A ball screw runs back under load, so a brake holds it. The load, up to 18 kN, presses this hub on a fixed disc, and a wrap spring ties the hub to the screw only when the load drives. One hub serves push, one pull: 60,000 a year.

Datum is the face of the thrust hub, a 36 mm drum pinned to the screw.

- Needle bearing, 17 x 30 x 4 mm, lies on that face, round a 17 mm nose 3.5 long.
- Bronze disc, 13 to 40 mm in diameter, its face at 9.4 mm. Friction is 0.08 at least; at 10 kN the brake must hold at least 1.3 times 7.2 N m.
- Spring: wire 0.8 mm wide, pitch 0.81, preload 0.39 N m. It runs from the thrust hub's drum onto this part and must pass 13 N m at a friction of 0.06.
- The screw's 12 mm journal turns inside.

All runs in grease at about 120 rpm.

The hub has two rubbing faces, its end on the disc and its drum in the spring. Both must stay smooth and hard, so it is turned from 16MnCr5, case hardened and ground there.

The drum is 36 mm, in line with the thrust hub's. To pass 13 N m the spring needs ln(1 + 13 / 0.39) / (2π x 0.06) = 9.4 coils, or 7.6 mm. The drum is 9.2 mm long and takes about 10.5. That leaves only 0.2 mm between the drums, too narrow for the 0.8 mm wire to drop into.

So the bearing has to go inside. It lies in a recess 30.4 mm wide and 3.8 mm deep, with a 5.4 mm web behind it that carries the thrust to the disc.

The friction face runs out to 35.4 mm, a mean radius of 12.1 mm with the disc. At 10 kN it holds 10,000 x 0.08 x 0.0121 = 9.7 N m, 1.35 times the need. The bore is 12.3 mm, so the journal turns free of a standing hub.

The model, in CadQuery:

```python
"""Brake hub. z = 0 is the friction face; the needle bearing lies in the recess."""

import cadquery as cq

JOURNAL_D = 12
DRUM_D = 36
DRUM_L = 9.2
HUB_GAP = 0.2
NEEDLE_D = 30
NEEDLE_L = 4


def turned(*points):
    """A solid of revolution about z through (diameter, z) points."""
    return (
        cq.Workplane("XZ")
        .polyline([(d / 2, z) for d, z in points])
        .close()
        .revolve(360, (0, 0), (0, 1))
    )


floor = DRUM_L + HUB_GAP - NEEDLE_L

result = turned(
    (JOURNAL_D + 0.3, 0),
    (DRUM_D - 0.6, 0),
    (DRUM_D, 0.3),
    (DRUM_D, DRUM_L),
    (NEEDLE_D + 0.4, DRUM_L),
    (NEEDLE_D + 0.4, floor),
    (JOURNAL_D + 0.3, floor),
)
```
